Seal the lid of an electronics box on a farm cart against dust and hosing, to IP65, with a lid that is opened for repairs. The rim it lies on is 256 x 540 mm outside and 220 x 504 mm inside, with inner corners of 6 mm radius; from its centre, M4 screws stand 119 mm to each side at 0, 87, 174 and 261 mm toward both ends, and one more in the middle of each end at 261 mm. Round every screw a steel ring, 8 mm across, holds the lid 2 mm above the rim, and 200 seals are needed a year.

The steel rings fix the gap at 2 mm, whatever the screws' torque, so the seal's thickness alone sets its squeeze. Closed-cell foam of 3 mm is pressed by a third, which takes up small waves in rim and lid without much force on the screws.

I cut it as one closed frame, since joints in the corners of a strip would be the first place to leak. It covers the full 18 mm of the rim. The sixteen holes are 8 mm, to fit round the rings, and leave 5 mm of foam on either side of each.

A steel-rule die cuts outline, opening and holes in one stroke. It is cheap enough for 200 pieces a year, where a moulded rubber seal would need a large mould.

The part in build123d (millimetres):

```python
"""Lid gasket."""

from build123d import *

BOX_X = 128
BOX_Y = 270
FRAME_W = 18
LID_GASKET_T = 3
LID_GAP = 2
LID_SPACER = (4.3, 8, LID_GAP)  # the screws clamp through these rings, so the foam gives a third
LID_HOLES = [(x, 87 * k) for x in (-119, 119) for k in range(-3, 4)] + [(0, -261), (0, 261)]
CUT = Mode.SUBTRACT


def outline(*corners, mode=Mode.ADD):
    """A polygon in the open sketch; a corner's third number is its radius."""
    face = Face(Wire.make_polygon([corner[:2] for corner in corners]))
    for corner in corners:
        if len(corner) == 3:
            face = face.fillet_2d(corner[2], [face.vertices().sort_by_distance((*corner[:2], 0))[0]])
    add(face, mode=mode)


def both_sides(*half):
    """Half an outline, followed by its mirror image."""
    return [*half, *[(-corner[0], *corner[1:]) for corner in half[::-1] if corner[0]]]


def holes(points, d):
    with Locations(*points):
        Circle(d / 2, mode=CUT)


LID_OUTLINE = both_sides((BOX_X, -BOX_Y, 1), (BOX_X, BOX_Y, 1))
BOX_OPENING = both_sides((BOX_X - FRAME_W, FRAME_W - BOX_Y, 6), (BOX_X - FRAME_W, BOX_Y - FRAME_W, 6))
thickness = LID_GASKET_T
hole = LID_SPACER[1]
frame = True

with BuildPart() as flat:
    with BuildSketch():
        outline(*LID_OUTLINE)
        holes(LID_HOLES, hole)
        if frame:
            outline(*BOX_OPENING, mode=CUT)
    extrude(amount=thickness)

result = flat.part
```
